In a gramophone's soundbox a thin steel blade carries the needle's shake to the middle of a mica disc. This tiny piece ties the two together.

- Mica: 0.15 mm thick, with a 1.6 mm hole. It cracks under point loads.
- An M1.6 × 3 pan-head screw, its head 3.2 mm across, comes through the mica from behind.
- The blade is 0.76 mm thick. Its end is 3.2 mm wide and square, and stands 3.5 mm in front of the mica.
- The joint to the blade must have no play at all, or it buzzes.
- Movement about 0.04 mm each way at up to a few thousand hertz; force about 0.3 N.
- Moving mass costs treble: keep it under 0.3 g.
- It must come off the mica, so that a cracked disc can be changed.
- 300 a year.

The blade is best soldered and the mica best screwed, so I want a metal that solders well and takes a fine thread: free-cutting brass, parted from 3.2 mm rod.

At 3.2 mm the flat face matches the screw's head, so the mica is clamped between two equal rings and not bent at an edge.

The piece is 4.5 mm long. A slot across the front end, 0.794 mm wide and 1 mm deep, has its floor at 3.5 mm, where the blade ends. The blade fits with 0.03 mm in all, a gap that solder fills, so nothing can rattle.

The M1.6 thread runs right through, which is simpler than a blind hole at this size. The screw reaches 2.85 mm in and stops 0.65 mm short of the blade.

The mass is about 0.22 g.

The model, in CadQuery:

```python
"""Stylus foot. A screw clamps the mica to its face at z = 0."""

import cadquery as cq

STYLUS_D, STYLUS_FOOT, STYLUS_SLOT = 1.6, (3.2, 4.5), (0.794, 1)

d, h = STYLUS_FOOT
width, depth = STYLUS_SLOT

result = (
    cq.Workplane("XY")
    .circle(d / 2)
    .circle(STYLUS_D / 2)  # tapped through
    .extrude(h)
    # the slot across the front end, for the blade
    .faces(">Z")
    .workplane(origin=(0, 0, h))
    .rect(d + 1, width)
    .cutBlind(-depth)
)
```
